- The pin is the knee axis of a 33 kg walking robot: it joins the forked top of the shin to the thigh.
- Datum: the thigh's mid-plane, on the knee axis.
- Thigh: two lined bushes, 15 mm bore, each from 3 to 12 mm either side.
- Shin: two ears, each from 12.1 to 20 mm either side, with 15 mm reamed bores. The pin must turn with the shin.
- A drive link pulls on the shin with up to 11.1 kN (200 N m over 18 mm, with the knee straight or fully bent), 28 mm inward of the datum and parallel to the thigh.
- That link moves 23.2 mm and more inward of the datum, and stays 11.5 mm from the knee axis.
- Bend 0 to 120°, at walking pace, no lubrication.
- The pin goes in from the inner side, through ears and bushes already in line.
- 80 a year.

The link pulls outside the fork, so the inner ear carries more than the link force: 11.1 × (28.2 + 16) / 32.1 = 15.3 kN. It acts 8.5 mm from the middle of the near bush and bends the pin with 130 N m. On a 15 mm section that is about 390 MPa, so I turn the pin from 42CrMo4, quenched and tempered to a yield strength of at least 750 MPa, and blacken it.

Only the first 7.4 mm under the head is 15.04 mm, a press fit in the inner ear that makes the pin turn with the shin. The rest is 14.975 mm: it slides through both bushes and the outer ear, and runs in the bushes with clearance.

The head is 21 mm across and 3 mm thick. It sets the depth and stays clear of the passing link. The shank is 40 mm long, flush with the outer ear. An M6 thread in its end, 13 mm deep, takes a screw and washer that keep the pin from walking out.

The model, in build123d:

```python
"""Knee pin. z = 0 is the underside of the head, 20 mm inward of the datum; z points inward, so the shank runs down."""

from build123d import *

PIN_PRESS, F7 = 0.04, 0.025  # a pin's shank in a reamed hole; its journal in a plain bush, ISO 286
FAR = 400
OUT = (1, 0, 0)
BACK = (0, 1, 0)
UP = (0, 0, 1)
KNEE_BUSH = (15, 17, 9)
SHIN_HALF = 20
SHIN_SLOT = 12.1
WAY = {"X": Vector(OUT), "Y": Vector(BACK), "Z": Vector(UP)}


def across(axis, at):
    """The sketch plane across an axis. Its coordinates are (y, z) for X, (x, z) for Y and (x, y) for Z."""
    return {"X": Plane.YZ.offset(at), "Y": Plane.XZ.offset(-at), "Z": Plane.XY.offset(at)}[axis]


def disc(d, u=0, v=0):
    return Face(Wire.make_circle(d / 2, Plane((u, v, 0))))


def prism(shape, axis, start, end):
    return Solid.extrude(across(axis, start) * shape, WAY[axis] * (end - start))


def holes(d, points, axis, start=-FAR, end=FAR, place=Location()):
    add([place * prism(disc(d, *p), axis, start, end) for p in points], mode=Mode.SUBTRACT)


def turned(*points, place=Location(), mode=Mode.ADD):
    """Revolves a half section of (diameter, z) or (diameter, z, chamfer) about z."""
    at, section = [Vector(p[0] / 2, 0, p[1]) for p in points], []
    for k, p in enumerate(points):
        section += [at[k] + (at[j % len(at)] - at[k]).normalized() * p[2] for j in (k - 1, k + 1)] if len(p) > 2 else [at[k]]
    revolve(place * Face(Wire.make_polygon(section)), Axis.Z.located(place), mode=mode)


d, ear, end = KNEE_BUSH[0], SHIN_SLOT - SHIN_HALF, -2 * SHIN_HALF
with BuildPart() as pin:
    turned((0, 3), (21, 3, 0.8), (21, 0), (d + PIN_PRESS, 0), (d + PIN_PRESS, ear + 0.5), (d - F7, ear), (d - F7, end, 0.8), (0, end))
    holes(6, [(0, 0)], "Z", end, end + 13)

result = pin.part
```
